- Drives a 12 mm wide HTD 3M belt at 42 mm a turn, up to 2,860 rpm. The axis is upright; heights are from the belt's middle.
- Two bearings carry it: 25 x 32 x 4 mm from +9.2 to +13.2, and 8 x 16 x 5 mm from -15.3 to -10.3.
- The motor's 8 mm shaft comes down the axis to -8.3. It may stand up to 0.14 mm off centre at its tip, and must carry no belt pull.
- On that shaft sits a 16 mm coupling hub, from +8.6 upward. Four urethane cushions, 5 mm thick and 4.5 long, on a 17.5 mm circle, pass on the torque. There must be no backlash.
- Room: 8.5 mm radius from -9.3 to +6.5, 15 mm radius above.
- Belt pull 240 N at rest, 339 N at peak; torque 0.96 N m.
- 400 a year; the shop can't hob gears.

42 mm a turn is 14 teeth, about 12.6 mm across the tips, and the motor shaft has to end inside them. So the pulley is a hollow shaft with an 8.3 mm bore, which clears the shaft by 0.15 mm all round.

The upper end widens into a cup, 16.6 mm inside, for the hub. Four seats of 4.8 mm squeeze the 5 mm cushions, which removes the backlash. The large bearing sits round this cup, so the coupling adds no height. The foot is a solid 8 mm journal.

The cup's underside and a 16 mm rim keep the belt on its teeth. The teeth are milled one at a time on a dividing head and run out into 1 mm reliefs, 10 mm in diameter.

In these reliefs and under the tooth grooves the tube is only about 10 x 8.3 mm, so I use steel. Bending is greatest at the middle of the belt: 181 N x 11.2 mm - 170 N x 3 mm = 1,520 N mm, and over 51.6 mm³ that is 29 MPa at peak. 11SMnPb30 turns and mills cleanly. Both journals are ground.

The model, in build123d:

```python
"""Narrow motor pulley."""

import math
from functools import cache
from build123d import *

POINT = 140  # drill point
LEAD = 0.5  # lead-in chamfer of fits
TIGHT = 0.01
B688 = (8, 16, 5)
B6705 = (25, 32, 4)
HTD3M = (3, 0.38, 0.8, ((0.35, 1.15), (0.88, 0.55), (1.05, 0)), 2.2, 1.28)


def pitch_radius(form, teeth):
    return form[0] * teeth / (2 * math.pi)


N_HEIGHT = 42
N_BELT_W = 12
N_BELT_Z = 30.3
N_TEETH = 14
N_FLANGE_D = 16
N_PULLEY_R = pitch_radius(HTD3M, N_TEETH)
N_PLATE_T = 5
N_SHAFT_L = 25
N_SPIGOT_SEAT = 2.5
N_PULLEY_BORE, N_BORE_SPARE, N_RELIEF_D, N_RELIEF_W, N_RIM_T, N_RIM_FLARE, N_PULLEY_EDGE = 8.3, 0.5, 10, 1, 2, 0.9, 0.3  # the teeth run out into a relief at each end
N_CUP_D = 27
N_CUP_BORE = 16.6
N_CUP_FLOOR = 1.2
N_UPPER_Z = N_HEIGHT - N_SPIGOT_SEAT
N_LOWER_Z = 15
N_TIGHT = 0.005  # interference of the lower bearing's small inner ring
CUSHIONS = 4
CUSHION_CIRCLE = 17.5
CUSHION_SEAT = 4.8


def corners(points):
    """For each corner (u, v, radius): where its rounding starts, its middle and its end, and the radius, negative for a right turn."""
    out = []
    for i, p in enumerate(points):
        here, r = Vector(p[:2]), p[2] if len(p) > 2 else 0
        back, on = ((Vector(points[(i + k) % len(points)][:2]) - here).normalized() for k in (-1, 1))
        half = math.radians(back.get_angle(on)) / 2
        reach = r / math.tan(half)
        middle = here + (back + on).normalized() * (r / math.sin(half) - r) if r else here
        out.append((here + back * reach, middle, here + on * reach, math.copysign(r, on.cross(back).Z)))
    return out


def outline(points):
    """The face inside a polygon with rounded corners."""
    edges, turns = [], corners(points)
    for (start, middle, end, r), after in zip(turns, turns[1:] + turns[:1]):
        if r:
            edges.append(Edge.make_three_point_arc(start, middle, end))
        if (after[0] - end).length > 1e-5:
            edges.append(Edge.make_line(end, after[0]))
    face = Face(Wire(edges))
    return face if face.normal_at().Z > 0 else -face


def turned(points):
    """The solid of a half section (radius, z) about Z."""
    return Solid.revolve(Plane.XZ * outline(points), 360, Axis.Z)


def tip(d):
    return d / 2 / math.tan(math.radians(POINT / 2))


def bored(d, deep):
    """A reamed or bored seat with its lead-in."""
    add(turned([(0, 0), (d / 2 + LEAD, 0), (d / 2, -LEAD), (d / 2, -deep), (0, -deep)]), mode=Mode.SUBTRACT)


def facing(way, at):
    """The plane at that coordinate which looks along way. Its u and v are (y, z) across x, (x, z) across y and (x, y) across z; u is reversed on -x and +y, v on -z."""
    normal = Vector({"X": (1, 0, 0), "Y": (0, 1, 0), "Z": (0, 0, 1)}[way[1]])
    u = {"+X": (0, 1, 0), "-X": (0, -1, 0), "+Y": (-1, 0, 0)}.get(way, (1, 0, 0))
    return Plane(origin=normal * at, x_dir=u, z_dir=normal * int(way[0] + "1"))


def groove(form):
    """The groove for one belt tooth, cut down from v = 0."""
    w, deep = form[4], form[5]
    return outline([(-w / 2, 1), (-w / 2, -deep, w / 2), (w / 2, -deep, w / 2), (w / 2, 1)])


N_CUP_LOW = N_BELT_W / 2 + N_RELIEF_W  # from the middle of the belt to the pulley's cup above it, and to its rim below
N_UPPER_R, N_LOWER_R = (B6705[0] + TIGHT) / 2, (B688[0] + N_TIGHT) / 2
N_PULLEY_END, N_UPPER_SHOULDER = N_LOWER_Z - N_BELT_Z, N_UPPER_Z - N_BELT_Z  # heights from the middle of the belt
N_LOWER_SHOULDER, N_CUP_TOP, N_CUP_IN = N_PULLEY_END + B688[2], N_UPPER_SHOULDER + B6705[2], N_CUP_LOW + N_CUP_FLOOR
N_RIM_LOW, N_BORE_END = -N_CUP_LOW - N_RIM_T, N_HEIGHT + N_PLATE_T - N_SHAFT_L - N_BORE_SPARE - N_BELT_Z
N_TIP_R = N_PULLEY_R - HTD3M[1]
N_FOOT_PROFILE = [(N_LOWER_R - N_PULLEY_EDGE, N_PULLEY_END), (N_LOWER_R, N_PULLEY_END + N_PULLEY_EDGE), (N_LOWER_R, N_LOWER_SHOULDER), (N_RELIEF_D / 2, N_LOWER_SHOULDER),
                  (N_RELIEF_D / 2, N_RIM_LOW), (N_FLANGE_D / 2, N_RIM_LOW), (N_FLANGE_D / 2, -N_CUP_LOW - N_RIM_FLARE), (N_RELIEF_D / 2, -N_CUP_LOW)]
N_CUP_PROFILE = [(N_RELIEF_D / 2, N_CUP_LOW), (N_CUP_D / 2, N_CUP_LOW), (N_CUP_D / 2, N_UPPER_SHOULDER), (N_UPPER_R, N_UPPER_SHOULDER),
                 (N_UPPER_R, N_CUP_TOP - N_PULLEY_EDGE), (N_UPPER_R - N_PULLEY_EDGE, N_CUP_TOP)]
N_CUP_INSIDE = [(N_CUP_BORE / 2 + LEAD, N_CUP_TOP), (N_CUP_BORE / 2, N_CUP_TOP - LEAD), (N_CUP_BORE / 2, N_CUP_IN), (N_PULLEY_BORE / 2, N_CUP_IN)]
CUSHION_PLACES = [(at.position.X, at.position.Y) for at in PolarLocations(CUSHION_CIRCLE / 2, CUSHIONS, start_angle=180 / CUSHIONS)]


@cache
def make_narrow_motor_pulley():
    """z = 0 is the middle of the teeth, and a groove looks along +x. The cup's underside and the rim guide the belt."""
    with BuildPart() as part:
        with BuildSketch(Plane.XZ):
            add(outline([(0, N_PULLEY_END), *N_FOOT_PROFILE, *N_CUP_PROFILE, *N_CUP_INSIDE, (N_PULLEY_BORE / 2, N_BORE_END), (0, N_BORE_END - tip(N_PULLEY_BORE))]))
        revolve(axis=Axis.Z)
        with BuildSketch():
            Circle(N_TIP_R)
            Circle(N_PULLEY_BORE / 2, mode=Mode.SUBTRACT)
            with PolarLocations(N_TIP_R, N_TEETH):
                add(Rot(0, 0, -90) * groove(HTD3M), mode=Mode.SUBTRACT)
        extrude(amount=N_BELT_W / 2, both=True)
        with Locations(facing("+Z", N_CUP_TOP)), Locations(*CUSHION_PLACES):
            bored(CUSHION_SEAT, N_CUP_TOP - N_CUP_IN)
    return part.part


result = make_narrow_motor_pulley()
```
